The crank raises a toy robot's body through a rod, half a turn at a time. x is measured along its axis from the middle of the gearbox.

- Bearings: 7.72 mm bore from x 7 to 12, and 4.32 mm from −12 to −10.1
- A gear runs loose on the shaft from −5.4 to 3, bore 6.52 mm
- The driving pinion sits from −9.9 to −5.6; its bore has two flats 4.66 mm apart, parallel to the throw
- Case wall ends at x 12; the rod lies from 15.6 to 18.6, and its shoe, bored 5.12 mm, ends at 19.9
- Throw 12.1 mm

It turns with 0.1 N m. Folding the robot by hand puts 42 N into the rod. A 70 N pull on the shut toy would put in about 990 N; tell me how much of that you can hold. We'll make 200,000 a year.

Web, pin and shaft are one acetal moulding, because a joint between them would have to pass all the torque. The shaft steps down from the web: 7.6 mm in the near bearing, 6.4 mm under the loose gear, two flats for the pinion, then 4.2 mm in the far bearing. Each piece slides on from the small end, and the flats fix the pinion's angle to the throw.

The web fills x 12.3 to 15.3, with 0.3 mm of room on both sides. Cores from both ends keep the thick shaft from sinking as it cools. The holes at the far end and in the pin also take the screws that keep shaft and rod in place.

The web is the limit, before the shaft's first step and the 5 mm pin. The rod pulls 1.8 mm from the pin's root. 42 N gives 42 x 1.8 / 12 = 6 MPa. The web is 3 mm thick and 9.6 mm wide beside the pin, and the rod's force runs 3.3 mm off its middle, so it is pressed and bent: 42 / 28.8 + 42 x 3.3 / 14.4 = 11 MPa. The web comes to 50 MPa, near acetal's end, at 190 N; the pin comes to 51 MPa at 340 N. The far bearing's 125 N then bends the shaft, where it steps down to 6.4 mm, with up to 125 x 14.3 / 24.6 = 73 MPa, less if the near bearing holds it straight; that has to be tested. The 990 N would give about 148 MPa in the pin and 261 MPa in the web, so the crank holds about a fifth of what the 70 N pull asks.

The part in build123d (millimetres):

```python
"""Crank. Web, pin and shaft in one: the shaft runs in both halves of the case, and a screw keeps it in."""

from math import acos, atan2, cos, degrees, dist, radians, sin, tan
from build123d import *

TAPER = 0.6  # the draft of ribs, bores and tall walls
PLAY = 0.3  # between pieces that pass each other
LEAD_IN = 0.3
PILOT = 1.8
POST = 4.2
LIFT = 108  # the cabin's swing from robot to car
ROCKER = 15  # arm on the cabin that the rod lifts
CABIN_LUG = (12.3, 15.3)
CRANK_GEAR_X = (-0.5, 3)
DWELL_PINION_X = (-9.9, -5.6)
CRANK_HUB, CRANK_JOURNAL, CRANK_FLATS, CRANK_CORE, CRANK_PIN_D = 7.6, 6.4, 4.6, 3.2, 5
ROD_X = (15.6, 18.6)
SHOE_FLANGE = (9, 1.2)
CASE_X = 12


def spot(axis, a, b, level):
    level = level(a, b) if callable(level) else level
    return Vector({"x": (level, a, b), "y": (a, level, b), "z": (a, b, level)}[axis])


def rect(a0, a1, b0, b1):
    return [(a0, b0), (a1, b0), (a1, b1), (a0, b1)]


def polar(about, radius, angle):
    return about[0] + radius * cos(radians(angle)), about[1] + radius * sin(radians(angle))


def bearing(a, b):
    return degrees(atan2(b[1] - a[1], b[0] - a[0]))


def wrap(*circles):
    """The outline that runs anticlockwise round circles (a, b, radius)."""
    normals = [bearing(c, d) - degrees(acos((c[2] - d[2]) / dist(c[:2], d[:2]))) for c, d in zip(circles, circles[1:] + circles[:1])]
    corners = []
    for c, start, end in zip(circles, normals[-1:] + normals, normals):
        sweep = (end - start) % 360
        steps = 2 if c[2] and sweep > 120 else 1
        corners += [(*polar(c, c[2] / cos(radians(sweep / steps / 2)), start + sweep * (k + 0.5) / steps), c[2]) for k in range(steps)]
    return corners


def shrunk(outline, inset):
    """The outline moved inward, its radii following."""
    pts = [Vector(p[0], p[1]) for p in outline]
    hand = 1 if sum(a.cross(b).Z for a, b in zip(pts, pts[1:] + pts[:1])) > 0 else -1
    corners = []
    for before, p, after, given in zip(pts[-1:] + pts, pts, pts[1:] + pts[:1], outline):
        u, v = (p - before).normalized(), (after - p).normalized()
        q = p + Vector(-u.Y - v.Y, u.X + v.X) * (hand * inset / (1 + u.dot(v)))
        radius = given[2] if len(given) > 2 else 0
        corners.append((q.X, q.Y, radius and radius - inset * (1 if hand * u.cross(v).Z > 0 else -1)))
    return corners


def sides_of(axis, outline, level):
    """The lines and arcs of an outline."""
    pts, corners = [Vector(p[0], p[1]) for p in outline], []
    for before, p, after, given in zip(pts[-1:] + pts, pts, pts[1:] + pts[:1], outline):
        u, v = (p - before).normalized(), (after - p).normalized()
        radius, half = given[2] if len(given) > 2 else 0, radians(u.get_angle(v) / 2)
        marks = [p - u * radius * tan(half), p + (v - u).normalized() * radius * (1 / cos(half) - 1), p + v * radius * tan(half)] if radius else [p]
        corners.append([spot(axis, m.X, m.Y, level) for m in marks])
    edges = []
    for this, then in zip(corners, corners[1:] + corners[:1]):
        if len(this) == 3:
            edges.append(Edge.make_three_point_arc(*this))
        if (then[0] - this[-1]).length > 1e-5:
            edges.append(Edge.make_line(this[-1], then[0]))
    return edges


def prism(axis, outline, start, end, draft=0, inset=0):
    """The outline drawn from start to end, narrowing by the draft. A level may be a sloping plane: a function of a and b."""
    depth = (spot(axis, *outline[0][:2], end) - spot(axis, *outline[0][:2], start)).length
    near = sides_of(axis, shrunk(outline, inset), start)
    far = sides_of(axis, shrunk(outline, inset + depth * tan(radians(draft))), end)
    faces = [Face(Wire(near)), Face(Wire(far))]
    for a, b in zip(near, far):
        if a.geom_type == GeomType.LINE:
            faces.append(Face(Wire.make_polygon([a @ 0, a @ 1, b @ 1, b @ 0])))
        else:
            faces.append(Face.revolve(Edge.make_line(a @ 0, b @ 0), degrees(a.length / a.radius), Axis(a.arc_center, (a % 0).cross(a % 0.1))))
    return Solid(Shell(faces)).fix()


def cone(axis, centre, d, start, end, draft=0):
    a, b = spot(axis, *centre[:2], start), spot(axis, *centre[:2], end)
    plane = Plane(a, z_dir=b - a)
    if draft:
        return Solid.make_cone(d / 2, d / 2 - (b - a).length * tan(radians(draft)), (b - a).length, plane)
    return Solid.make_cylinder(d / 2, (b - a).length, plane)


def put(body, both=False, mode=Mode.ADD):
    """Adds a body to the piece in hand, and with both its mirror image too."""
    add(body, mode=mode)
    if both:
        add(body.mirror(Plane.YZ), mode=mode)


def take(body, both=False):
    put(body, both, Mode.SUBTRACT)


def pad(axis, outline, start, end, draft=0, both=False):
    put(prism(axis, outline, start, end, draft), both)


def boss(axis, centre, d, start, end, draft=0, both=False):
    put(cone(axis, centre, d, start, end, draft), both)


def bore(axis, centre, d, start, end, draft=0, both=False, lead=0):
    """A hole from its mouth at start, with a lead-in chamfer."""
    take(cone(axis, centre, d, start, end, draft), both)
    if lead:
        take(cone(axis, centre, d + 2 * lead, start, start + (1.5 if end > start else -1.5) * lead, 45), both)


def pilot(axis, centre, start, end, both=False):
    """The cored hole in which a tapping screw forms its thread."""
    bore(axis, centre, PILOT, start, end, TAPER, both, lead=0.3)


def drafted(face, run):
    """Where a lug's outer face stands, so far from its root."""
    return face - run * tan(radians(TAPER))


def common(body, *others):
    for other in others:
        body = Compound(body.intersect(other).solids())
    return body


THROW = ROCKER * sin(radians(LIFT / 2))
CRANK_PIN_END, CRANK_SHOULDER, CRANK_END = ROD_X[1] + SHOE_FLANGE[1] + PLAY, CRANK_GEAR_X[1] + 0.2, -CASE_X - 0.2


def crank_flats(play):
    """The end of the crank's journal, or with play the dwell pinion's bore."""
    start, end = DWELL_PINION_X
    d = 2 * drafted(CRANK_JOURNAL / 2, CRANK_SHOULDER - end) + play
    return common(cone("x", (0, 0), d, end, start, TAPER), prism("x", rect(-9, 9, -(CRANK_FLATS + play) / 2, (CRANK_FLATS + play) / 2), end, start, TAPER))


with BuildPart() as crank:
    pad("x", wrap((0, 0, CRANK_HUB / 2 + 2), (THROW, 0, CRANK_PIN_D / 2 + 2)), *CABIN_LUG)
    boss("x", (0, 0), CRANK_HUB, CABIN_LUG[0], CRANK_SHOULDER, TAPER)
    boss("x", (0, 0), CRANK_JOURNAL, CRANK_SHOULDER, DWELL_PINION_X[1], TAPER)
    put(crank_flats(0))
    boss("x", (0, 0), POST, DWELL_PINION_X[0], CRANK_END)
    boss("x", (THROW, 0), CRANK_PIN_D, CABIN_LUG[1], CRANK_PIN_END)
    for end in (0, -1):
        chamfer(crank.edges().group_by(Axis.X)[end], LEAD_IN)
    bore("x", (0, 0), CRANK_CORE, CABIN_LUG[1], DWELL_PINION_X[1] + 1, TAPER)
    pilot("x", (0, 0), CRANK_END, DWELL_PINION_X[1] + 1)
    pilot("x", (THROW, 0), CRANK_PIN_END, CABIN_LUG[0])

result = crank.part
```
